Please design the lower side plate of a prosthetic hand's palm, 100 a year. Zero is the wrist's centre: x toward the elbow, y toward the thumb, depth down from the palm's midplane. Three 5 mm posts end in it, held by M3 x 6 countersunk screws: at (-99, -19.5) and (-55, -14), 10.4 deep, and at (-100, 26), 6.0 deep. Round that last one the thumb, 8 mm in radius, fills 5.0 of depth. The gear case's face lies 9.5 deep, with M2.5 threads at (-29.5, 1.5) and (-29.5, -14.5). Behind, a wrist flange stands at x = -11; its lug lies 12.55 deep and sends an M3 screw in at (-17, 0). Sliding fins, 3.9 wide on y = -5, reach 10.4 deep and must stop at x = -84 and -51.9. A lever moves through the plate within x -62.4 to -35.1, y -0.5 to 7.5. At full pinch the posts push rearward with 275 N. Sweat may reach it.

Case face and lug leave 3.05 mm, so the plate is 3 mm thick. At the thumb its inner face must come up to 5.1 mm from the midplane, a step of 4.4 mm. A press tool for that step would not pay at 100 a year, so I mill the plate from solid 6061-T6 and anodise it.

Each post sits in a 5 mm seat 0.9 mm deep, which takes side load off its countersunk screw. The fins run in a groove 4 mm wide and 1 mm deep, and its two ends are their stops. The lever gets a notch that is open toward the thumb. The notch's edge at y = -1.5 clears the lever by 1 mm and leaves 1.5 mm beside the groove. The remaining band, 16.5 mm wide, carries the 275 N. The lug's M3 thread goes right through. There is also an 8 mm window near the fingers.

The model, in OpenSCAD:

```openscad
// Lower plate.

$fn = 96;
eps = 0.01;
ARC_STEP = 2; // degrees per facet of an outline's arcs

EYE = "eye"; // marks a circle that an outline passes round
END_PLAY = 0.1;
LEAD_IN = 0.3;
CLEAR = [[2.5, 2.9], [3, 3.4]]; // ISO 273 clearance holes
SUNK = 2.24; // ISO 10642 head, in diameters
GAP = 19;
PLATE_T = 3;
INSIDE = GAP / 2;
OUTSIDE = GAP / 2 + PLATE_T;
FINGER_PIVOT = [-99, -19.5];
THUMB_PIVOT = [-100, 26];
STAY = [-55, -14]; // third post, under the palm board
REAR_X = -11; // rear edge of the plates
POST_D = 5;
POST_SEAT = 0.9;
CASE_SCREWS = [[-29.5, 1.5], [-29.5, -14.5]];
LUG_SCREW = [-17, 0];
// the plates step in toward the thumb at 45 degrees: direction and distance from its pivot
JOGGLE_WAY = -55;
JOGGLE_START = 8.5;
PLATE_REAR = [[-34, -18, 6], [-31, -19, 6], [REAR_X, -19, 1], [REAR_X, 19.5, 1], [-29.5, 19.5, 4], [-34, 12, 8]];
LEVER_NOTCH = [[-34, -1.5, 3.1], [-64, -1.5, 3.5], [-64, 6, 2]]; // the release lever runs in it
PLATE_FRONT = [
    [-70.5, 6, 8], [THUMB_PIVOT[0], THUMB_PIVOT[1], 6.5, EYE], [-88, 0, 8],
    [-89.5, -10, 6], [FINGER_PIVOT[0], FINGER_PIVOT[1], 5.5, EYE], [-75, -18, 60]
];
WINDOW = [-81, -12.5];
WINDOW_D = 8;
THUMB_T = 8;
FINGER_CRANK = 16.5;
FINGER_CRANK_WAY = 81;
FINGER_OPEN = 40;
FINGER_SHUT = -7;
BUSH_T = 1;
JOGGLE = INSIDE - THUMB_T / 2 - BUSH_T - END_PLAY;
SCREW_Y = -5; // axis of the lead screw
FINGER_PIN_Y = -10;
FINGER_LINK = 21.5;
FIN_W = 4;
FIN_FROM = 2.5;
FIN_TO = 22;
GROOVE_DEPTH = 1;

function polar(r, degrees, centre = [0, 0]) = centre + r * [cos(degrees), sin(degrees)];

// Where the link pins stand when the fingers have turned so far.
function crosshead_x(finger_angle) =
    let (p = polar(FINGER_CRANK, FINGER_CRANK_WAY + finger_angle, FINGER_PIVOT))
    p[0] + sqrt(pow(FINGER_LINK, 2) - pow(p[1] - FINGER_PIN_Y, 2));

OPEN_X = crosshead_x(FINGER_OPEN);
SHUT_X = crosshead_x(FINGER_SHUT);
GROOVE_X = [OPEN_X + FIN_FROM, SHUT_X + FIN_TO]; // one end stops the crosshead, the other the nut

function is_eye(mark) = len(mark) > 3;
function eye_radius(mark) = is_eye(mark) ? mark[2] : 0;

// Heading of the line that leaves mark a for mark b.
function heading(a, b) =
    let (span = [b[0] - a[0], b[1] - a[1]])
    atan2(span[1], span[0]) + asin((eye_radius(a) - eye_radius(b)) / norm(span));

// Points of the arc at a mark, between the headings of the lines before and after it.
function arc(mark, h0, h1) =
    let (
        turn = is_eye(mark) ? (h1 - h0 + 720) % 360 : (h1 - h0 + 540) % 360 - 180,
        r = mark[2] * sign(turn),
        at = [mark[0], mark[1]],
        cut = mark[2] * tan(abs(turn) / 2),
        centre = is_eye(mark) ? at : at - polar(cut, h0) - polar(r, h0 - 90),
        steps = ceil(abs(turn) / ARC_STEP)
    )
    [for (i = [0 : steps]) polar(r, h0 - 90 + turn * i / steps, centre)];

// A face of lines and arcs, anticlockwise. A mark is a corner [x, y, radius] or an eye [x, y, radius, EYE].
module outline(marks) {
    n = len(marks);
    ways = [for (i = [0 : n - 1]) heading(marks[i], marks[(i + 1) % n])];
    polygon([for (i = [0 : n - 1]) each arc(marks[i], ways[(i + n - 1) % n], ways[i])]);
}

// Drills down through depth. mouth: the countersink's diameter.
module drill(d, depth, mouth) {
    rotate_extrude()
        polygon([
            [0, eps], [mouth / 2, eps], [mouth / 2, 0], [d / 2, (d - mouth) / 2],
            [d / 2, -depth - eps], [0, -depth - eps]
        ]);
}

module tap_through(size, depth) {
    drill(size, depth, size + LEAD_IN);
}

module countersink(size, depth) {
    drill(lookup(size, CLEAR), depth, SUNK * size);
}

// A flat-bottomed bore with a lead-in, downward.
module seat(d, depth, edge = LEAD_IN) {
    rotate_extrude()
        polygon([
            [0, eps], [d / 2 + edge, eps], [d / 2 + edge, 0], [d / 2, -edge],
            [d / 2, -depth], [0, -depth]
        ]);
}

// Places cutters on the outer face, looking up into it.
module on_outside(points, step = 0) {
    for (p = points)
        translate([p[0], p[1], step - OUTSIDE])
            rotate([180, 0, 0])
                children();
}

// Places cutters on the inner face, looking down into it.
module on_inside(points, step = 0) {
    for (p = points)
        translate([p[0], p[1], step - INSIDE])
            children();
}

module slot(x0, x1, y, width) {
    hull()
        for (x = [x0 + width / 2, x1 - width / 2])
            translate([x, y])
                circle(d = width);
}

JOGGLE_INNER = JOGGLE_START + PLATE_T * tan(22.5);
far = 120;
section = [
    [-far, INSIDE - JOGGLE], [JOGGLE_INNER, INSIDE - JOGGLE], [JOGGLE_INNER + JOGGLE, INSIDE], [far, INSIDE],
    [far, OUTSIDE], [JOGGLE_START + JOGGLE, OUTSIDE], [JOGGLE_START, OUTSIDE - JOGGLE], [-far, OUTSIDE - JOGGLE]
];

module joggled_sheet() {
    translate([THUMB_PIVOT[0], THUMB_PIVOT[1], 0])
        rotate([90, 0, JOGGLE_WAY])
            linear_extrude(height = 2 * far, center = true)
                polygon([for (p = section) [p[0], -p[1]]]);
}

difference() {
    intersection() {
        translate([0, 0, -2 * OUTSIDE])
            linear_extrude(height = 2 * OUTSIDE)
                outline(concat(PLATE_REAR, LEVER_NOTCH, PLATE_FRONT));
        joggled_sheet();
    }

    translate([0, 0, -INSIDE - GROOVE_DEPTH])
        linear_extrude(height = INSIDE + GROOVE_DEPTH)
            slot(GROOVE_X[0], GROOVE_X[1], SCREW_Y, FIN_W);

    for (posts = [[[FINGER_PIVOT, STAY], 0], [[THUMB_PIVOT], JOGGLE]]) {
        on_outside(posts[0], posts[1]) countersink(3, PLATE_T);
        on_inside(posts[0], posts[1]) seat(POST_D, POST_SEAT, 0.2);
    }

    on_outside(CASE_SCREWS) countersink(2.5, PLATE_T);
    on_outside([LUG_SCREW]) tap_through(3, PLATE_T);
    on_outside([WINDOW]) seat(WINDOW_D, PLATE_T + eps);
}
```
